In a wall-mounted power unit this plate closes the upper front of the air duct and carries the electronics before it, an estimated 3 kg, or 3 × 9.81 × 5 = 150 N in a 5 g knock. From the centreline, underside and wall, it rests on the chassis sides' front edges, 86 mm deep, between their inner faces at x ±231.5, with M4 screws through them 76 mm deep at heights 382 and 493; it holds a circuit board, rear face 103 mm deep, at (−66, 16, 101, 220; 358), (−66, 8, 134; 482) and (218, 519), a control plate by M4 screws at x −211 and −87, heights 395 and 515, and M5 earth points at (−84, 360) and (−192, 360). The duct plate ends below at 346 and the top plate lies at 543.5, clamped choke leads reach 82 mm deep behind, all joints must conduct to earth, and 1,200 a year are needed.

The plate must shut the duct and earth what it carries. It is 1.5 mm galvanised sheet, laser cut and bent, because bare zinc joints conduct without masking.

Four tabs lie on the chassis edges and set the depth before any screw is in. Two side flanges turn back inside the chassis with 0.2 mm of play each side and hold the nuts for the side screws. Gaps of 3 mm part the tabs from the flanges, so that one can stay flat while the other is bent.

Lips along the top and bottom stiffen the wide span between the sides. The lower one turns forward, which keeps its edge away from the choke leads behind. It stops 7 mm short of the circuit board's rear face, and leaves 0.5 mm to the duct plate.

The top edge alone does not shut the duct: it ends 5.5 mm below the top plate, and 8.5 mm below it beyond the ends of the top lip. A taller plate would meet the terminal block's screws, which end 3.5 mm below the top plate, right above this edge. The top plate's designer is therefore asked for a soft self-adhesive foam strip, 10 mm thick and 12 mm wide, under that plate, 84 to 96 mm deep and over the terminal block's nuts; it is squeezed onto this edge as the top plate goes on. Further back it would cover more of the air outlets, whose slots end 86 mm deep. It stops at the chassis's top flanges, at x ±213, as the top plate has to touch them for its earth; a 20 mm piece of the same strip, pushed in once the filter plate is screwed on, closes the 7 mm under each flange. Until this foam is fitted the slit stays open, and the model below has none of it.

The 7.1 mm holes take pressed-in standoffs for the board, the 5.4 mm ones nuts, and the two 5 mm ones earth studs.

The part in CadQuery (millimetres):

```python
"""Filter plate. Carries the filter board and the control plate, and lifts off the chokes.

x is measured from the centreline and y up from the unit's underside; z = 0 is the rear face, 86 mm from the wall, and z points away from the wall.
The lip along the bottom turns forward, away from the choke leads; lower_lip is the one along the top, which turns back.
"""

import cadquery as cq

T, BEND_R, PLAY = 1.5, 1.5, 0.2  # sheet, inside bend radius, play at each side
KNEE = T + BEND_R
CHASSIS_X = 233
FLANGE = 20
LIP = 10
LIP_X = 185
DUCT = 86
FILTER_SPAN = (346.5, 538)  # the slit above needs foam under the top plate
TAB = 14
PLATE_X = CHASSIS_X - 2 * T - KNEE
DUCT_SCREW_DEPTH, DUCT_SCREW_ZS = DUCT - 10, (135, 310, 382, 493)  # two for each plate
FILTER_HOLES = [(x, 358) for x in (-66, 16, 101, 220)] + [(x, 482) for x in (-66, 8, 134)] + [(218, 519)]
CONTROL_X = -149
CONTROL_Z = 455
HAT_SCREWS = [(x, z) for x in (-62, 62) for z in (-60, 60)]
SUPPLY_STUDS = [(-84, 360), (-192, 360)]  # the supply's earth and its 0 V
CLINCH = {4: (5.4, 7.9, 2), 5: (6.4, 8.7, 2), 6: (8.7, 11, 4)}  # shank, body, height
STANDOFF = {3: 4.2, 4: 7.1, 5: 7.1}


def deck(bottom, top, low, high):
    """Parts the air duct from the boards. Four tabs lie on the chassis, and two flanges take its screws at low and high."""
    x, end, relief = CHASSIS_X - T - PLAY, 13, 3
    middle = (low + high) / 2
    sheet = (
        cq.Workplane("YZ")
        .moveTo(bottom, LIP)
        .vLineTo(KNEE)
        .tangentArcPoint((KNEE, -KNEE))
        .hLineTo(top)
        .vLine(T)
        .hLineTo(bottom + KNEE)
        .tangentArcPoint((-BEND_R, BEND_R))
        .vLineTo(LIP)
        .close()
        .extrude(PLATE_X, both=True)
    )
    flanges = (
        cq.Workplane("XZ", origin=(0, middle, 0))
        .moveTo(-x, T - FLANGE)
        .vLineTo(T - KNEE)
        .tangentArcPoint((KNEE, KNEE))
        .hLineTo(x - KNEE)
        .tangentArcPoint((KNEE, -KNEE))
        .vLineTo(T - FLANGE)
        .hLine(-T)
        .vLineTo(T - KNEE)
        .tangentArcPoint((-BEND_R, BEND_R))
        .hLineTo(KNEE - x)
        .tangentArcPoint((-BEND_R, -BEND_R))
        .vLineTo(T - FLANGE)
        .close()
        .extrude((high - low) / 2 + end, both=True)
    )
    tabs = (
        cq.Workplane("XY", origin=(0, middle, 0))
        .rarray(1, high - low + 2 * (end + relief) + TAB, 1, 2)
        .box(2 * (CHASSIS_X + KNEE), TAB, T, centered=(True, True, False))
    )
    screws = (
        cq.Workplane("YZ")
        .pushPoints([(z, DUCT_SCREW_DEPTH - DUCT) for z in (low, high)])
        .circle(CLINCH[4][0] / 2)
        .extrude(CHASSIS_X, both=True)
    )
    return sheet.union(flanges).union(tabs).cut(screws)


bottom, top = FILTER_SPAN
lower_lip = (
    cq.Workplane("YZ")
    .moveTo(top - LIP, T)
    .hLineTo(top - KNEE)
    .tangentArcPoint((KNEE, -KNEE))
    .vLineTo(-LIP)
    .hLine(-T)
    .vLineTo(T - KNEE)
    .tangentArcPoint((-BEND_R, BEND_R))
    .hLineTo(top - LIP)
    .close()
    .extrude(LIP_X, both=True)
)

plate = (
    deck(bottom, top - KNEE, *DUCT_SCREW_ZS[2:])
    .union(lower_lip)
    .copyWorkplane(cq.Workplane("XY", origin=(0, 0, T)))
    .pushPoints(FILTER_HOLES)
    .hole(STANDOFF[4])
    .pushPoints([(CONTROL_X + x, CONTROL_Z + z) for x, z in HAT_SCREWS])
    .hole(CLINCH[4][0])
    .pushPoints(SUPPLY_STUDS)
    .hole(5)
)

result = plate
```
